On the grey steel door of a machine control box, the red emergency stop must stand out at a glance, and this part marks the door face around it. It lies between the door and the stop, concentric with both: the stop's 22 mm barrel passes through it with a locating lug, 3 mm wide and reaching 12.9 mm from the axis straight up the wall, while a rubber washer of 26 mm bore and 29.5 mm outside diameter seals on its front. The stop's head hides a 41 mm circle, the next label begins 54.5 mm from the axis, and a 200 N slap reaches the part through a rim of 29.8 mm inside and 31 mm outside diameter; expect dust and dripping oil, and 3,000 boxes a year.

Yellow is the usual ground for a red emergency stop, so I use a plain yellow disc. At 60 mm across it shows a 9.5 mm ring all round the 41 mm head and stays 24.5 mm short of the next label.

It is 0.5 mm PET film with an adhesive back. PET withstands oil, and the smooth film gives the rubber washer a flat seat, while the adhesive closes the joint to the door. A slap puts 200 N on the rim's 57 mm², about 3.5 MPa, which is little for PET.

The hole is 22.5 mm, leaving 0.25 mm round the barrel. A recess 3.4 mm wide brings its height to 24.4 mm and lets the lug through with 0.2 mm at each side, so the lug also keeps the disc from turning.

The outline is flat and the film thin, so a steel-rule die cuts disc and keyed hole together. Such a die is cheap enough for 3,000 a year.

CAD program (OpenSCAD, mm):

```openscad
// Legend disc.

$fn = 96;

stop_hole = [22.5, 3.4, 24.4];  // IEC 60947-5-1 D22: diameter, width of the key recess, height over both
disc_d = 60;
disc_t = 0.5;

// Circle with a key that points up the wall.
module keyed(d, width, height) {
    circle(d = d);
    translate([0, -width / 2])
        square([height - d / 2, width]);
}

linear_extrude(disc_t)
    difference() {
        circle(d = disc_d);
        keyed(stop_hole[0], stop_hole[1], stop_hole[2]);
    }
```
